Please design the rib that ties the tailplane's shell to its central mounting block. There is one on each side of the block, so 60 a year for 30 aircraft.

Datum: the tailplane's leading edge at the middle, on the chord plane; y aft. The block's flank covers y = 24 to 112 and stands higher than the shell.

The shell's inner faces start at y = 3. They are 33.9 mm apart near y = 50 and close to about 19 mm at y = 190.7, where a cross web stands.

A 16 mm carbon spar passes at y = 56, and a 3 mm servo cable at y = 74, both on the chord plane.

Up to 100 N of air load passes from each half of the shell into the block through this rib; the spar takes the bending. It works in the open air, in light rain, sealed inside the shell.

With the bending in the spar, the rib only passes shear from shell to block. I choose 4 mm plywood, laser cut. It bonds flat to the block's flank over roughly 2,000 mm², so 100 N is 0.05 MPa, and its 4 mm edge bonds to the shell above and below.

The outline follows the shell's inside with 0.15 mm for adhesive, and stops 0.1 mm short of the cross web. That makes it about 188 mm long and 33.6 mm high.

The spar's hole is 16.2 mm, which leaves a thin glue line. A 72 × 12 mm slot begins behind it. Its front end is centred on the cable, and the rest saves weight. Between hole and slot 3.9 mm of wood remains; that is narrow, but the block backs it there. The rib is symmetrical about the chord plane, so it fits on either side.

The model, in FreeCAD:

```python
"""Tailplane centre rib.

The finished solid lies flat: its x is the brief's y, aft from the leading edge at the middle, its y points up from the chord plane, and its z runs along the span from the rib's mid-thickness.
"""

import math
import FreeCAD as App
import Part
from FreeCAD import Vector

bond = 0.15  # glue line
nose_draft = 0.025  # draft at the seam of two formed skins
web_t = 4
rib_t = 4
tail_half = 604
tail_chords = (284, 192)
tail_sweep = 47
tail_wall, tail_flank, tail_nose = 1.5, 0.055, 0.2
tail_block = (25, 24, 112, 45)
tail_spar = (56, 16, 300)
tail_way = 74
elevator_chord = 75
elevator_nose = 10


def inset(points, wall):
    """An open line of points, moved to its right by wall."""
    normals = [Vector(b.y - a.y, a.x - b.x, 0).normalize() for a, b in zip(points, points[1:])]
    normals = [normals[0], *normals, normals[-1]]
    return [p + (a + b) * (wall / (1 + a.dot(b))) for p, a, b in zip(points, normals, normals[1:])]


def lining(points, wall, end):
    """The inside of a skin whose first point lies on its seam, and whose last is trimmed square at end."""
    nose, *rest, tail = inset(points, wall)
    flank = tail - rest[-1]
    return [Vector(nose.x, 0, 0), *rest, tail + flank * ((end - tail.x) / flank.x)]


def bezier(points):
    curve = Part.BezierCurve()
    curve.setPoles(points)
    return curve.toShape()


def tail_edges(x):
    """Leading and trailing edge of the tailplane."""
    share = abs(x) / tail_half
    return tail_sweep * share, tail_chords[0] + (tail_sweep + tail_chords[1] - tail_chords[0]) * share


def tail_depth(x, y):
    return elevator_nose + tail_flank * (tail_edges(x)[1] - elevator_chord - y)


def tail_foil(x):
    """The upper skin ahead of the elevator: four poles of the nose curve, then the end of the straight flank."""
    lead, trail = tail_edges(x)
    nose = tail_nose * (trail - lead)
    flank = [Vector(y, tail_depth(x, y), 0) for y in (lead + 0.45 * nose, lead + nose, trail - elevator_chord)]
    return [Vector(lead, 0, 0), Vector(lead + 0.5 * flank[0].y * nose_draft, 0.5 * flank[0].y, 0), *flank]


centre_rib_x = (tail_block[0] + rib_t) / 2 + 0.05
tail_slope = (tail_chords[0] - tail_chords[1] - tail_sweep) / tail_half


def tail_inside(x):
    """A section of the room between the tailplane's skins, ahead of its web."""
    end = tail_edges(x)[1] - elevator_chord - (elevator_nose + 3 + web_t) * math.hypot(1, tail_slope) - 0.1
    top = lining(tail_foil(x), tail_wall + bond, end)
    bottom = [Vector(p.x, -p.y, 0) for p in top]
    return Part.Face(Part.Wire([
        bezier(bottom[:4]),
        Part.makeLine(bottom[3], bottom[4]),
        Part.makeLine(bottom[4], top[4]),
        Part.makeLine(top[4], top[3]),
        bezier(top[3::-1]),
    ]))


def slot(x, length, width):
    """A slot along x, centred on (x, 0), as a face."""
    r = width / 2
    x0, x1 = x - length / 2 + r, x + length / 2 - r
    return Part.Face(Part.Wire([
        Part.makeLine(Vector(x0, -r, 0), Vector(x1, -r, 0)),
        Part.Arc(Vector(x1, -r, 0), Vector(x1 + r, 0, 0), Vector(x1, r, 0)).toShape(),
        Part.makeLine(Vector(x1, r, 0), Vector(x0, r, 0)),
        Part.Arc(Vector(x0, r, 0), Vector(x0 - r, 0, 0), Vector(x0, -r, 0)).toShape(),
    ]))


x = centre_rib_x

part = tail_inside(x + rib_t / 2).extrude(Vector(0, 0, rib_t))
part = part.cut(Part.makeCylinder(tail_spar[1] / 2 + 0.1, rib_t + 2, Vector(tail_spar[0], 0, -1)))
way = slot(tail_way + 30, 72, 12).extrude(Vector(0, 0, rib_t + 2))
part = part.cut(way.translated(Vector(0, 0, -1)))

result = part.translated(Vector(0, 0, -rib_t / 2))
Part.show(result)
```
